Dough is squeezed between two removable forms, and this one shapes half of a ringed grub and the creased, flat side of a drop-shaped pellet. In mm, x toward the nose and z 0 where the forms meet, its pocket is 26.8 wide, x −12.8 to 14.9, with corners of radius 5, or 6.9 at the nose, where the end bows out at radius 44.65, its rim at z −1.2, a 0.9 ledge at z −3.2, a floor at z −7 or lower, and on each side a catch 9 long and 0.25 proud at x 0, which runs down from the rim, 0.5 thick at its tip, with a 45° underside. The opposite form's pellet edge joins circles of radius 6.4 at (−3.6, −4.4) and 2 at (9.6, −4.4) by hollow flanks of 18, and is 4.4 deep; its 14 grub rings run from radius 1 at (−10.4, 3.6) through 3.2 at (0.2, 8.5) to 1.9 at (10, 7.4). It takes 50 N, must trim surplus, keep dough out of the pocket and come out with a knife; 100,000 a year.

ABS, injection moulded without slides, since every form opens straight up. The base is a 2 mm plate, 0.04 mm oversize on each side to keep dough out of the pocket. Its lower edge is chamfered to spread the catches, and a rebate 9.4 mm long receives each. A nick over the ledge takes the knife's point.

Lips 1.2 mm high stand round both forms, so surplus can escape over the plate. The pellet's is 1.1 mm wide, with rounded edges that leave a narrow flat to cut the dough.

Inside it a pad lies 0.8 mm below the meeting plane, which makes the pellet 5.2 mm thick. A lens-shaped ridge on the pad rises about 1 mm past that plane and presses the crease; the hollow opposite is deep enough to clear it.

The grub's half is as deep as the plate's back, so the back bulges to keep about 1.6 mm of wall behind it, well clear of the pocket's floor.

CAD program (CadQuery, mm):

```python
"""Shallow insert."""

from math import atan2, cos, degrees, radians, sin, sqrt
import cadquery as cq

LENGTH = 100
HEAD_W = 30
CHEEK_R = 12.5
REACH = LENGTH - CHEEK_R
HEAD_WALL = 1.6
RIM_Z = -1.2
NOSE_BOW = 2.5
NOSE_R = 8.5
POCKET_X, POCKET_R = 58.2, 5
BARB_X, BARB_L, BARB_H = 71, 9, 0.25
BARB_T = 0.5
PLAY = 0.4
PLATE_T, FORM_WALL = 2, 1.6
LEAD_IN, LEAD_IN_H = 0.4, 0.7  # the plate's chamfer spreads the barbs
PLATE_TIGHT = 0.04  # a side: the plate is centred in its pocket and keeps dough out of it
NICK_X, NICK_Y, NICK_D = -12.1, 12.6, 3
LIP_W, GRUB_LIP_W, LIP_R = 1.1, 1, 0.35
PEAR_X, PEAR_Y, PEAR_R, PEAR_TIP_R, PEAR_L, PEAR_FLANK_R = -3.6, -4.4, 6.4, 2, 13.2, 18  # inside the lip
PAD_GAP, PAD_H, PAD_R = 0.5, 0.4, 0.3
CREASE_X, CREASE_L, CREASE_W, CREASE_H, CREASE_R = 0.7, 17.5, 2.8, 1.9, 0.4
RINGS = [(-10.4, 3.6, 1.0, 75), (-10.1, 4.6, 1.3, 65), (-9.4, 5.6, 1.6, 52), (-8.4, 6.5, 1.9, 40), (-7.0, 7.2, 2.3, 28),
         (-5.5, 7.8, 2.6, 18), (-3.7, 8.2, 2.9, 10), (-1.8, 8.4, 3.1, 4), (0.2, 8.5, 3.2, 0), (2.2, 8.4, 3.1, -2),
         (4.2, 8.3, 3.0, -5), (6.2, 8.0, 2.7, -8), (8.2, 7.7, 2.4, -10), (10.0, 7.4, 1.9, -10)]
RING_BULGE = 0.65  # half length of a ring, over its radius
FAR = 30  # reaches past the insert on every side


def plate():
    """The plate that fills the pocket, one wall inside the outline of the head that holds it."""
    inset = HEAD_WALL - PLATE_TIGHT
    back_x, half_w, reach = POCKET_X - PLATE_TIGHT, HEAD_W / 2 - inset, REACH - inset
    bow_r = ((HEAD_W / 2) ** 2 + NOSE_BOW**2) / (2 * NOSE_BOW) - inset
    nose_x = reach - bow_r + sqrt(bow_r**2 - half_w**2)
    return (
        cq.Workplane("XY", origin=(-BARB_X, 0, RIM_Z))
        .moveTo(back_x, -half_w)
        .lineTo(nose_x, -half_w)
        .threePointArc((reach, 0), (nose_x, half_w))
        .lineTo(back_x, half_w)
        .close()
        .extrude(-(PLATE_T - LEAD_IN_H))
        .edges("|Z").edges("<X").fillet(POCKET_R + PLATE_TIGHT)
        .edges("|Z").edges(">X").fillet(NOSE_R - inset)
        .faces("<Z").wires().toPending()
        .extrude(-LEAD_IN_H, taper=degrees(atan2(LEAD_IN, LEAD_IN_H)))
    )


def barbs(length):
    """The two low catches of a pocket. Their undersides slope at 45 degrees, to wedge the insert on to its ledge and strip off the core."""
    return (
        cq.Workplane("YZ", origin=(0, HEAD_W / 2 - HEAD_WALL, RIM_Z))
        .polyline([(-BARB_H, 0), (-BARB_H, -BARB_T), (BARB_H, -BARB_T - 2 * BARB_H), (BARB_H, 0)])
        .close()
        .extrude(length / 2, both=True)
        .mirror("XZ", union=True)
    )


def pear(grow=0):
    """The pear's outline: a large and a small circle, joined by hollow flanks."""
    big, tip, flank = PEAR_R + grow, PEAR_TIP_R + grow, PEAR_FLANK_R - grow
    a, b = big + flank, tip + flank
    x = (a**2 + PEAR_L**2 - b**2) / (2 * PEAR_L)
    centre = cq.Vector(x, sqrt(a**2 - x**2), 0)
    belly, neck = centre * (big / a), centre + (cq.Vector(PEAR_L, 0, 0) - centre) * (flank / b)
    return (
        cq.Workplane("XY", origin=(PEAR_X, PEAR_Y, RIM_Z))
        .moveTo(belly.x, -belly.y)
        .threePointArc((-big, 0), (belly.x, belly.y))
        .radiusArc((neck.x, neck.y), -flank)
        .threePointArc((PEAR_L + tip, 0), (neck.x, -neck.y))
        .radiusArc((belly.x, -belly.y), -flank)
        .close()
    )


def ring_planes():
    """Each ring's plane, with x along the grub, and its radius."""
    return [(cq.Plane((x, y, 0), (cos(radians(heading)), sin(radians(heading)), 0), (0, 0, 1)), r)
            for x, y, r, heading in RINGS]


def grub_lip():
    """A smooth outline round the grub's rings."""
    rings = ring_planes()
    left, right = ([at.toWorldCoords((0, way * (r + GRUB_LIP_W))) for at, r in rings[::2]] for way in (1, -1))
    tail, head = (at.toWorldCoords((way * (RING_BULGE * r + LIP_W), 0)) for (at, r), way in ((rings[0], -1), (rings[-1], 1)))
    return cq.Workplane("XY", origin=(0, 0, RIM_Z)).spline(
        [tail, *right, head, *left[::-1]], periodic=True, makeWire=True
    )


def insert_blank():
    """What both inserts share: the plate, the two lips and half of the grub."""
    blank = plate().cut(barbs(BARB_L + PLAY))  # a rebate for each barb
    # a nick over the ledge takes a knife's point, to lever the insert out
    blank = blank.cut(cq.Workplane("XY").center(NICK_X, NICK_Y).circle(NICK_D / 2).extrude(FAR / 2, both=True))
    lips = (
        grub_lip().extrude(-RIM_Z)
        .union(pear(LIP_W).extrude(-RIM_Z))
        .cut(pear().extrude(-RIM_Z))
        .faces(">Z").edges().fillet(LIP_R)
    )
    blank = blank.union(lips)
    # the back follows the grub
    sections = [cq.Workplane(cq.Plane(at.origin, at.zDir, at.xDir)).circle(r + FORM_WALL).val()
                for at, r in ring_planes()[1::2]]
    below = cq.Workplane("XY", origin=(0, 0, RIM_Z - PLATE_T)).rect(2 * FAR, 2 * FAR).extrude(-FAR)
    blank = blank.union(cq.Workplane(obj=cq.Solid.makeLoft(sections)).intersect(below))
    for at, r in ring_planes():
        ring = (
            cq.Workplane(cq.Plane(at.origin, -at.yDir, at.zDir))
            .moveTo(0, -RING_BULGE * r)
            .ellipseArc(r, RING_BULGE * r, -90, 90)
            .close()
            .revolve(360, (0, 0, 0), (0, 1, 0))
        )
        blank = blank.cut(ring)
    return blank


crest_z, crest_r = RIM_Z + PAD_H + CREASE_H, CREASE_L**2 / (8 * CREASE_H) + CREASE_H / 2
pad = pear(-PAD_GAP).extrude(PAD_H).faces(">Z").edges().fillet(PAD_R)

# a lens-shaped ridge presses a crease into the pear
section = (
    cq.Sketch()
    .polygon([(0, 0), (-CREASE_W, -2 * CREASE_H), (CREASE_W, -2 * CREASE_H), (0, 0)])
    .vertices(">Y")
    .fillet(CREASE_R)
    .reset()
)
axis_y = -crest_r - CREASE_R / 2
crease = (
    cq.Workplane("YZ", origin=(CREASE_X, PEAR_Y, crest_z + CREASE_R / 2))
    .placeSketch(section)
    .revolve(360, (0, axis_y, 0), (1, axis_y, 0))
    .intersect(cq.Workplane("XY", origin=(0, 0, RIM_Z + PAD_H)).rect(2 * FAR, 2 * FAR).extrude(FAR))
)

result = insert_blank().union(pad).union(crease)
```
